In a mower's track tensioner, a U-shaped fork pushes the front wheel forward inside a hollow beam. When the track is slack the fork can droop about the wheel's axle and leave the line of its screw; this part must keep it level. The beam's inner walls are 142 mm apart. Take the front face of the screw's bulkhead as datum: the fork's rear face works from 4 to 42 mm ahead of it. The fork is 140.5 mm wide outside, its legs are 8 mm thick and run forward, and their undersides lie 22 mm below the screw's axis. Between them turns a 150 mm wheel, 34 mm wide at its hub, whose axle is 95 mm ahead of the fork's rear face, level with the screw. The fork weighs about 1 kg. Mud and water get in. We need 1,200 a year.

The load is only the fork's weight, about 10 N, so stiffness and room decide the shape. It is a flat U, laser cut from 4 mm S235, tumbled, welded in and powder coated with the beam.

The U is 142 mm wide, to meet both beam walls, and its bridge butts against the bulkhead. Each arm is 16 mm wide, so it carries the whole 8 mm leg with about 7 mm to spare on the inside. The arms reach 85 mm forward. With the fork fully out, 43 mm of each leg still rests on them.

The 110 mm opening lets the wheel pass between the arms. With the fork fully back, the wheel's edge at this level is about 27 mm from the bulkhead, which leaves 11 mm to the 16 mm bridge. The inner corners are rounded to 10 mm and the arms' inner tips to 6 mm.

CAD program (build123d, mm):

```python
"""Fork ledge."""

import math
from build123d import *

PLATE_T = 4
BEAM_W = 150
BEAM_ROOM = BEAM_W - 2 * PLATE_T
LEDGE_L = 85
LEDGE_W = 16


def outline(*corners):
    """A face through the corners (u, v); a third number rounds that corner."""
    spots, turns = [Vector(*c[:2]) for c in corners], []
    for k, (at, corner) in enumerate(zip(spots, corners)):
        a, b = (spots[k - 1] - at).normalized(), (spots[(k + 1) % len(spots)] - at).normalized()
        r, half = corner[2] if len(corner) > 2 else 0, math.radians(a.get_angle(b)) / 2
        turns.append([at + a * r / math.tan(half), at + (a + b).normalized() * (r / math.sin(half) - r), at + b * r / math.tan(half)] if r else [at])
    edges = []
    for turn, following in zip(turns, turns[1:] + turns[:1]):
        if len(turn) == 3:
            edges.append(Edge.make_three_point_arc(*turn))
        if (following[0] - turn[-1]).length > 1e-6:
            edges.append(Edge.make_line(turn[-1], following[0]))
    return Face(Wire(edges))


half, inner = BEAM_ROOM / 2, BEAM_ROOM / 2 - LEDGE_W
arm = [(half, 0), (half, LEDGE_L), (inner, LEDGE_L, 6), (inner, LEDGE_W, 10)]
with BuildPart() as ledge:
    with BuildSketch():
        add(outline(*arm, *[(-x, *rest) for x, *rest in arm[::-1]]))
    extrude(amount=PLATE_T)

result = ledge.part
```
